A small submarine's end flange is drawn toward its tube by M6 tie rods, squeezing an O-ring. We need a stop on each of the two upper rods, so that neither a heavy hand nor deep water can push the flange much too far.

Take the flange's web as datum. An M6 nut, 10 mm across flats, is locked on the rod with its face 38.6 mm from the web. The stop goes round the rod between them and must stay just loose when the O-ring is squeezed correctly. At the web it stands in a round socket, 8.8 mm across and 11.2 mm deep.

At 10 m depth the end thrust is about 1.4 kN over four rods, so allow 350 N here. The place is flooded with pool water, next to stainless steel. We need 4,000 a year.

The stop is a plain tube, because the load is pure compression and the rod already guides it. I saw it from 7.94 mm aluminium tube with a 0.8 mm wall, which needs no tool and no turning.

The 6.34 mm bore slides over the M6 rod, and the outside enters the 8.8 mm socket with 0.86 mm to spare. The section is π x 7.14 x 0.8 = 17.9 mm², so 350 N gives 20 MPa, a small fraction of what 6061-T6 bears.

The length is 38 mm. That leaves 0.6 mm free at the correct squeeze, and it is also the furthest that the flange can creep before metal takes the load. The tube is bare aluminium and sits wet against stainless steel, so its corrosion is to be tested.

The model, in CadQuery:

```python
"""Short bow spacer."""

import cadquery as cq

SPACER_OD, SPACER_WALL = 7.938, 0.8
BRIDGE_SPACERS = (41, 38)

length = BRIDGE_SPACERS[1]

result = (
    cq.Workplane("XY")
    .circle(SPACER_OD / 2)
    .circle(SPACER_OD / 2 - SPACER_WALL)
    .extrude(length)
)
```
